The insulating heart of a car charger's outlet, an IEC 62196-2 type 2 female socket. Datum: socket axis at the panel's face, y up, z out, mm.

- Rim at z 13.
- Live poles: PE (0, 0), L1 (16, 0), N (−16, 0), CP (−8, 11.2), PP (8, 11.2). Positions (±8, −13.9) are unused.
- Contacts enter from behind: sleeves 8 (power) and 4.4 (pilot), 26 long, then collars 10.5 and 6.5. Mouths: PE z 2.5; L1, N, PP −0.5; CP −2.5.
- Panel opening: radius 28.85, flat 21.85 above. A foam seal fills 1 mm on its face.
- 3.5 screws on the diagonals at radius 41.7, from the panel into bosses ending at z 4.
- Contact retainer: on z −34, 2.9 screws (±20.5, ±12).
- Lock pin: 4 across, from above, z −11.
- Loads: 100 N in; 250 N out, or down at z 113.
- 32 A, rain; 20,000 a year.

Hot contacts and a hard tug call for a stiff, flame-retardant insulator: PBT-GF30 V0, injection moulded with 0.6° draft.

The well is 35.5 mm deep, with a 1.2 mm lead-in at its mouth. The front half of the mould forms it, and cores from behind form the contacts' chambers. Each chamber has a shoulder that stops the collar when a plug is pulled. The two unused poles get blind tubes, so any plug still enters.

A 3 mm flange with four ears takes the load. 250 N at 113 mm gives 28 N·m, or 237 N on each upper screw. Where the flange meets the well, 13 mm from the screw, a quarter of the rim (45 mm) carries this at 237 × 13 / 67 = 46 MPa. Feet 1 mm high under the ears rest on the panel, so the screws clamp hard plastic while the foam keeps its gap.

A side pin in the mould forms the 4.4 mm lock hole.

The part in build123d (millimetres):

```python
"""Socket body."""

from collections import namedtuple
from math import radians, tan
from build123d import *

WALL, SKIN, THIN = 3, 2.5, 2  # reach of the lock hole's cut, walls of the socket, lips in front of the contacts
DRAFT = 1
FINE_DRAFT = 0.6
PLAY = 0.3
Screw = namedtuple("Screw", "d head high pilot clear boss")
ST29 = Screw(2.9, 5.5, 2.4, 2.3, 3.3, 6.2)
ST35 = Screw(3.5, 6.6, 2.9, 2.8, 3.9, 7.2)
SEAT = 1
RECESS_Z = 6.5
EAR, SPACER, SPACER_R = (94.4, 17, 5), (5.8, 12, 2.8), 41.7  # the body's two crossed pairs of ears, and their feet on the panel
MOUTH_Z, MOUTH_R, MOUTH_FLAT, MOUTH_DEPTH, TUBE_DOWN = 13, 26.05, 19.05, 35.5, 8  # IEC 62196-2 type 2 female
BODY_END = -34
BOLT_Z = -11
BOLT_D = 4
MOUTH_LEAD = 1.2
Contact = namedtuple("Contact", "tube pin bore relief sleeve collar barrel tail wire crimp slit clip_t seat clip_arc preload")
POWER, PILOT = Contact(14, 6, 5.9, 6.3, 8, 10.5, 5.2, 13, 3.5, 9, 0.8, 0.25, 7.7, 320, 20), Contact(9.5, 3, 3.1, None, 4.4, 6.5, 2, 6, 0.9, 5, 0.5, 0.15, 4.2, 310, 30)
SLEEVE_L = 26
POLES = {"PE": (0, 0, 2.5, POWER), "L1": (16, 0, -0.5, POWER), "N": (-16, 0, -0.5, POWER),
         "CP": (-8, 11.2, -2.5, PILOT), "PP": (8, 11.2, -0.5, PILOT)}  # earth makes first, the control pilot last
BLIND_POLES = [(8, -13.9), (-8, -13.9)]
SOCKET_SCREWS = [Rot(0, 0, turn) * Pos(SPACER_R, 0) for turn in (45, 135, 225, 315)]
RETAINER_SCREWS = [(x, y) for x in (-20.5, 20.5) for y in (-12, 12)]
CUT = Mode.SUBTRACT
ON_BASE = (Align.CENTER, Align.CENTER, Align.MIN)
ABOVE = (Align.CENTER, Align.MIN)
level = Plane.XY.offset


def peg(d, z0, z1, draft=0, mode=Mode.ADD):
    """A round boss or hole, d across at z0, that widens by its draft toward z1."""
    radii = (d / 2, d / 2 + abs(z1 - z0) * tan(radians(draft)))
    with Locations((0, 0, min(z0, z1))):
        if draft:
            Cone(*(radii if z1 > z0 else radii[::-1]), abs(z1 - z0), align=ON_BASE, mode=mode)
        else:
            Cylinder(d / 2, abs(z1 - z0), align=ON_BASE, mode=mode)


def rounded(size, z=0, y=0, x=0, grow=0):
    """A rectangle (width, height, corner radius), grown all round."""
    with BuildSketch(level(z)) as sketch, Locations((x, y)):
        RectangleRounded(size[0] + 2 * grow, size[1] + 2 * grow, size[2] + grow)
    return sketch.sketch


def flatted(r, flat, z, grow=0):
    """A circle with a flat on top."""
    with BuildSketch(level(z)) as sketch:
        Circle(r + grow)
        with Locations((0, flat + grow)):
            Rectangle(3 * r, r, align=ABOVE, mode=CUT)
    return sketch.sketch


floor, end = MOUTH_Z - MOUTH_DEPTH, MOUTH_Z - TUBE_DOWN
with BuildPart() as body:
    with BuildSketch(level(SEAT)):
        add(flatted(MOUTH_R, MOUTH_FLAT, 0, 11.5))
        add([Rot(0, 0, turn) * rounded(EAR) for turn in (45, -45)])
    extrude(amount=RECESS_Z - SKIN - SEAT)
    for place in SOCKET_SCREWS:  # the screws clamp the ears hard between the panel and the bosses at z 4
        extrude(place * rounded(SPACER), SEAT)
    with Locations(*SOCKET_SCREWS):
        peg(ST35.clear, 0, RECESS_Z, mode=CUT)
    for z in (MOUTH_Z, floor - SKIN):
        extrude(flatted(MOUTH_R, MOUTH_FLAT, SEAT, SKIN), z - SEAT, taper=FINE_DRAFT)
    extrude(flatted(MOUTH_R, MOUTH_FLAT, MOUTH_Z), -MOUTH_DEPTH, taper=FINE_DRAFT, mode=CUT)
    chamfer(body.faces().sort_by(Axis.Z)[-1].inner_wires()[0].edges(), MOUTH_LEAD)
    with Locations(*BLIND_POLES):
        peg(POWER.tube, floor, end, -FINE_DRAFT)
        peg(POWER.pin + 0.5, floor, end, FINE_DRAFT, CUT)
    for x, y, front, c in POLES.values():
        with Locations((x, y)):
            peg(c.tube, floor, end, -FINE_DRAFT)
            peg(c.tube, floor, BODY_END, -FINE_DRAFT)
            peg(c.sleeve + 0.6, end - THIN, front - SLEEVE_L, FINE_DRAFT, CUT)
            peg(c.collar + PLAY, front - SLEEVE_L, BODY_END, FINE_DRAFT, CUT)
            peg(c.pin + 0.5, end - THIN, end, 10, CUT)
    with Locations(*RETAINER_SCREWS):
        peg(ST29.boss, BODY_END, floor - SKIN, DRAFT)
        peg(ST29.pilot + 0.2, BODY_END, floor - SKIN, -FINE_DRAFT, CUT)
    with Locations(Pos(0, MOUTH_FLAT, BOLT_Z) * Rot(-90, 0, 0)):
        peg(BOLT_D + 0.4, -1, WALL, mode=CUT)

result = body.part
```
